Each driven wheel of a ward robot floats up and down on two upright round guides; design one guide, of which 160 are needed a year. It stands between a 4 mm steel plate below and a 6 mm aluminium plate above, whose facing sides are 126 mm apart and which each have a reamed 9 mm hole on its axis, open from outside; along it run a 57 mm linear ball bush for a 12 mm shaft, with 10 mm of travel each way, and a coil spring of 16.8 mm bore, while a rubber washer of 11.6 mm bore must grip it at the bottom. At worst half of the loaded robot, 285 N, stands on one wheel 45 mm outboard of its two guides, which bends each with 6.4 N·m, in dry indoor air.

The bush's balls run straight on the surface, so it has to be hard and ground. I cut the post from 12 mm hardened shaft and turn only its ends. Bending is no problem: 6,400 N·mm on π × 12³ / 32 = 170 mm³ is 38 MPa.

The shoulders are 126 mm apart and set the distance between the plates. Beyond each stands a spigot of 8.97 mm, which leaves 0.03 mm of play in the reamed hole, so the holes place the post. It is 3.5 mm long, shorter than the thinner plate, so a flanged bolt pulls the plate against the shoulder and not against the spigot's end.

Each end has an M6 thread, 15 mm deep in a 19 mm hole, in the shaft's soft core. It leaves a 1.5 mm wall in the spigot, which also takes the bolt's pull. Tightened to 5 N·m, the bolt pulls with about 5,000 / (0.2 × 6) = 4,200 N; on π × (8.97² − 6²) / 4 = 35 mm² that is 120 MPa, which the soft core bears.

Left square, the 12 mm shaft's hard edge at each shoulder can damage the bush or push out its balls as it is slid on. Both edges have a 0.5 mm chamfer; that leaves a ring 1 mm wide to bear on each plate.

The model, in CadQuery:

```python
"""Guide post."""

import cadquery as cq

CASTOR_H = 70  # height of the lower plate's underside above the floor
CHASSIS_Z = CASTOR_H
CHASSIS_T = 4
CHASSIS_TOP = CHASSIS_Z + CHASSIS_T
DECK_Z = 200
GUIDE_D = 12
SPIGOT_HOLE = 9
SPIGOT_PLAY = 0.03
SPIGOT_L = 3.5
PITCH = {3: 0.5, 4: 0.7, 5: 0.8, 6: 1, 8: 1.25, 19: 1, 22: 1.5}

POST_CHAMFER = 0.5
GUIDE_POST, GUIDE_SPIGOT = (GUIDE_D, DECK_Z - CHASSIS_TOP, 6), (SPIGOT_HOLE - SPIGOT_PLAY, SPIGOT_L)


def tapped_depths(thread):
    """Depth of the thread and of its drilled hole."""
    return 2.5 * thread, 2.5 * thread + 4 * PITCH[thread]


def post(d, length, thread, spigot):
    """The length lies between the faces that bear; a spigot stands out beyond each."""
    (deep, drilled), (spigot_d, spigot_l) = tapped_depths(thread), spigot
    spigots = (
        cq.Workplane("XY", origin=(0, 0, -spigot_l))
        .circle(spigot_d / 2)
        .extrude(length + 2 * spigot_l)
        .edges("%CIRCLE")
        .chamfer(POST_CHAMFER)
    )
    rod = (
        cq.Workplane("XY")
        .circle(d / 2)
        .extrude(length)
        .edges("%CIRCLE")
        .chamfer(POST_CHAMFER)  # the shoulders' edges too, for the ball bush slides on over them
        .union(spigots)
    )
    for end in (">Z", "<Z"):
        rod = rod.faces(end).workplane().hole(thread, deep)
        rod = rod.faces(end).workplane().hole(thread - PITCH[thread], drilled)
    return rod


result = post(*GUIDE_POST, GUIDE_SPIGOT)
```
